A gripper's body ends in two cheeks with a 17 mm gap between them, in which a greased yoke slides; dust from the plant should be kept off it from the front. The cheeks' flat front is 50 mm wide and 41.3 high, with four M3 threads on a 27 x 28 mm pattern about its centre. The yoke stops 6 mm behind that front. On either side, just ahead of that front, the closed jaws come to 28.3 mm from the centre line. The cover carries no working load, and 800 are needed a year.

With no load to carry, a flat plate is enough, laser-cut from 2 mm 5052 sheet, tumbled and anodised. It needs no tool of its own, which suits 800 a year.

It covers the whole flat front, 50 x 41.3 mm, and so stays 3.3 mm clear of the closed jaws on each side. Four 3.4 mm holes take M3 screws with some play. They are centred on the plate, so it fits either way round and cannot be put on wrong. The corners have a 0.5 mm radius.

The part in FreeCAD (millimetres):

```python
"""Front cover. The origin is level with the middle of the gap between the cheeks, 0.85 mm below the plate's centre; y points up."""

import FreeCAD as App
import Part
from FreeCAD import Vector

SIDES = (1, -1)
BELOW, ABOVE = 19.8, 21.5  # from the middle of the gap to the lower and upper edges of the cheeks' front
COVER_W, COVER_T, COVER_R = 50, 2, 0.5
COVER_H, COVER_MID = BELOW + ABOVE, (ABOVE - BELOW) / 2
COVER_SCREWS = [(x * 13.5, COVER_MID + z * 14) for x in SIDES for z in SIDES]  # centred on the cover, so that it fits either way round
COVER_HOLE = 3.4

plate = Part.makeBox(COVER_W, COVER_H, COVER_T, Vector(-COVER_W / 2, -BELOW, 0))
corners = [e for e in plate.Edges if e.BoundBox.ZLength > COVER_T / 2]
plate = plate.makeFillet(COVER_R, corners)

holes = [Part.makeCylinder(COVER_HOLE / 2, COVER_T + 2, Vector(x, y, -1)) for x, y in COVER_SCREWS]
cover = plate.cut(holes)

result = cover
Part.show(result)
```
